- Closes the loading end of a drone's cargo tube. Medical staff open it by hand, in gloves.
- Datum: the tube's end face. The tube is 100 mm outside, bored 96.6 mm for a depth of 17 mm.
- Four pins, 6 mm in diameter, stand inward from the bore to 45 mm from the axis. They are 90° apart, centred 7.5 mm from the end.
- A sponge ring, 92 mm bore, 100 mm outside and 3 mm thick, seals on the end face. Squeezed by 1 mm, it pushes back with about 25 N.
- A foam bumper, 128 mm square, is fixed to the outside and serves as the handle. It must end up square to the tube's other bumper.
- An 88 mm foam pad, 10 mm thick, sits inside and should take little of the tube's length.
- Supplies of 0.5 kg push outward at up to 3 g: 15 N.
- Drizzle and light snow; 50 a year.

Gloved hands suit one short twist better than a screw thread, so the lid is a bayonet. It is turned from PVC: a 100 mm flange, 4 mm thick, and a spigot 96.2 mm across and 16 mm long, which turns freely in the bore. An 88 mm recess leaves a 2 mm floor, so the foam pad takes only 8 mm of the tube's length.

Four slots are then milled through the spigot. The lid goes on, is pressed in by 0.4 mm past a hump, and locks after 20°. Four equal slots allow four locked positions, and the square bumper lines up in each.

A groove 2 mm deep in the flange holds the 3 mm sponge ring, so the tube's end squeezes it by 1 mm. Its 25 N and the supplies' 15 N both push the lid outward, which keeps the pins behind their humps. Each slot's mouth is 8 mm wide and flared, to find its 6 mm pin.

CAD program (build123d, mm):

```python
"""Lid."""

import math
from build123d import *

TUBE_D = 100
TUBE_SEAT = (96.6, 17)  # bored at each end; the pipe comes with a bore of 95.2 to 96.3
PLUG_FLANGE = 4
PLUG_FLOOR = 2
PLUG_SPIGOT = 16
PLUG_SPIGOT_D = TUBE_SEAT[0] - 0.1  # only for the plug cemented into the tube's other end, which shares the lid's basic shape
LID_SPIGOT_D = TUBE_SEAT[0] - 0.4
PLUG_RECESS_D = 88
PLUG_LEAD_IN = 1
LID_SEAL = (92, 3)  # bore and thickness of the sponge ring on the tube's end, which is also the bayonet's spring
LID_SEAL_SQUEEZE = 1  # about 25 N
BAYONET_PINS = 4  # the lid locks only with its bumper square to the other
BAYONET_PIN = (6, 3.3)  # diameter and height
BAYONET_Z = 7.5  # from the tube's end
BAYONET_TURN = 20
BAYONET_HUMP = (0.6, 1.7, 0.4)  # foot, crest and height; the pin snaps in behind it
BAYONET_ENTRY = 8
BAYONET_PLAY = 0.3
BAYONET_CORNER = 2.5
BAYONET_DEPTH = 12.5  # from the flange's rim, so that the slot goes through the spigot
UP = (Align.CENTER, Align.CENTER, Align.MIN)
DOWN = (Align.CENTER, Align.CENTER, Align.MAX)


def polar(radius, angle):
    return radius * math.cos(math.radians(angle)), radius * math.sin(math.radians(angle))


BAYONET_ANGLES = [360 * k / BAYONET_PINS for k in range(BAYONET_PINS)]


def bayonet_outline():
    """A slot of the lid, seen from outside, with the pin locked on x = 0 and y along the spigot: stop, seat, hump, ramp and entry."""
    radius, (foot, crest, hump) = BAYONET_PIN[0] / 2, BAYONET_HUMP
    stop, hook, back = -radius - 0.1, BAYONET_Z + radius, BAYONET_Z - radius - hump - BAYONET_PLAY
    entry = polar((TUBE_SEAT[0] - BAYONET_PIN[1]) / 2, BAYONET_TURN)[1]
    near, far, lead = entry - BAYONET_ENTRY / 2, entry + BAYONET_ENTRY / 2, PLUG_LEAD_IN
    with BuildSketch() as slot:
        Polygon((stop, back), (far, back), (far, PLUG_SPIGOT - lead), (far + 5 * lead, PLUG_SPIGOT + 4 * lead), (near - 5 * lead, PLUG_SPIGOT + 4 * lead), (near, PLUG_SPIGOT - lead),
                (near, hook + LID_SEAL_SQUEEZE), (crest, hook - hump), (foot, hook), (stop, hook), align=None)
        fillet([v for v in slot.vertices() if abs(v.X - stop) < 0.01 or abs(v.Y - back) < 0.01], BAYONET_CORNER)
    return slot.sketch


def make_end_plug(spigot_d=PLUG_SPIGOT_D):
    """The flange lies under z = 0, the spigot above it."""
    with BuildPart() as plug:
        Cylinder(TUBE_D / 2, PLUG_FLANGE, align=DOWN)
        Cylinder(spigot_d / 2, PLUG_SPIGOT, align=UP)
        chamfer(plug.edges().group_by(Axis.Z)[-1], PLUG_LEAD_IN)
        with Locations((0, 0, PLUG_SPIGOT)):
            Hole(PLUG_RECESS_D / 2, PLUG_SPIGOT + PLUG_FLANGE - PLUG_FLOOR)
    return plug.part


def make_lid_seal():
    """z = 0 is its face on the lid's flange."""
    bore, thick = LID_SEAL
    with BuildPart() as seal:
        Cylinder(TUBE_D / 2, thick, align=UP)
        Hole(bore / 2)
    return seal.part


with BuildPart() as lid:
    add(make_end_plug(LID_SPIGOT_D))
    with Locations((0, 0, LID_SEAL_SQUEEZE - LID_SEAL[1])):
        add(make_lid_seal(), mode=Mode.SUBTRACT)  # its groove
    with BuildSketch(*[Plane((*polar(TUBE_D / 2, angle), 0), x_dir=polar(1, angle + 90), z_dir=polar(1, angle)) for angle in BAYONET_ANGLES]):
        add(bayonet_outline())
    extrude(amount=-BAYONET_DEPTH, mode=Mode.SUBTRACT)

result = lid.part
```
